- Points to the minutes on a clock dial with a visible diameter of 90 mm.
- Datum: the hands' axis and the dial's front face, with height toward the glass.
- The hand fits a 3.2 mm square, 0.4 mm high. Below the square is a round shoulder, 4.46 mm across, 2.5 mm above the dial. A 6 mm washer and a nut clamp it from the front.
- Minute marks run from a radius of 40.5 to 43.5 mm on a silvered face.
- The hour wheel's pipe, 6.16 mm across, turns just behind the hand and reaches 2.4 mm above the dial, midway in its end play of 0.2 mm. Only the minute hand keeps it from coming forward.
- The hour hand's collet reaches 1.8 mm above the dial. The dial's screw heads reach 1.4 mm.
- The drive slips at 9 N mm, so the hand's own weight must stay far below that.
- It runs behind glass, and the clock is carried about.
- One per clock, 400 a year.

A thin steel hand is light, and blackened it shows up on a silvered dial. I cut it by laser from 0.5 mm spring steel, which doesn't take a bend easily in handling, then tumble and blacken it.

It reaches 42 mm, halfway along the minute marks, and ends in a tip 0.5 mm wide. The arm narrows to 1 mm before a spade 3 mm wide, which marks the end of the hand from a distance. An 8 mm tail runs out behind. The hand weighs about 0.4 g and its turning moment is under 0.1 N mm, so it needs no counterweight.

The boss is 7 mm across, a little more than the washer. Its 3.4 mm square hole slips over the 3.2 mm square. The sheet is 0.1 mm thicker than the square is high, so the nut clamps the hand and not the square. The flat hand clears the collet by 0.7 mm, but the end of the hour wheel's pipe by only 0.1 mm. The boss covers that end and holds the hour wheel in place, so its back must be flat and free of burrs.

CAD program (FreeCAD, mm):

```python
"""Minute hand. z = 0 is its front face, 3 mm above the dial, and z runs back toward the dial."""

import FreeCAD as App
import Part
from FreeCAD import Vector

HAND_T = 0.5
HAND_SQUARE = 3.2
MINUTE_HAND = (42, 3, 3.5)

length, spade, boss = MINUTE_HAND

upper_arc = Part.Arc(
    Vector(length - 2 * spade - 2, 0.5, 0),
    Vector(length - 1.5 * spade - 2, spade / 2, 0),
    Vector(length - spade - 2, spade / 3, 0),
).toShape()
tip = Part.makePolygon([
    Vector(length - spade - 2, spade / 3, 0),
    Vector(length, 0.25, 0),
    Vector(length, -0.25, 0),
    Vector(length - spade - 2, -spade / 3, 0),
])
lower_arc = Part.Arc(
    Vector(length - spade - 2, -spade / 3, 0),
    Vector(length - 1.5 * spade - 2, -spade / 2, 0),
    Vector(length - 2 * spade - 2, -0.5, 0),
).toShape()
tail = Part.makePolygon([
    Vector(length - 2 * spade - 2, -0.5, 0),
    Vector(-8, -1.2, 0),
    Vector(-8, 1.2, 0),
    Vector(length - 2 * spade - 2, 0.5, 0),
])
outline = Part.Wire([upper_arc] + tip.Edges + [lower_arc] + tail.Edges)
blade = Part.Face(outline).extrude(Vector(0, 0, HAND_T))

side = HAND_SQUARE + 0.2
square = Part.makeBox(side, side, HAND_T, Vector(-side / 2, -side / 2, 0))

hand = blade.fuse(Part.makeCylinder(boss, HAND_T)).cut(square).removeSplitter()

result = hand
Part.show(result)
```
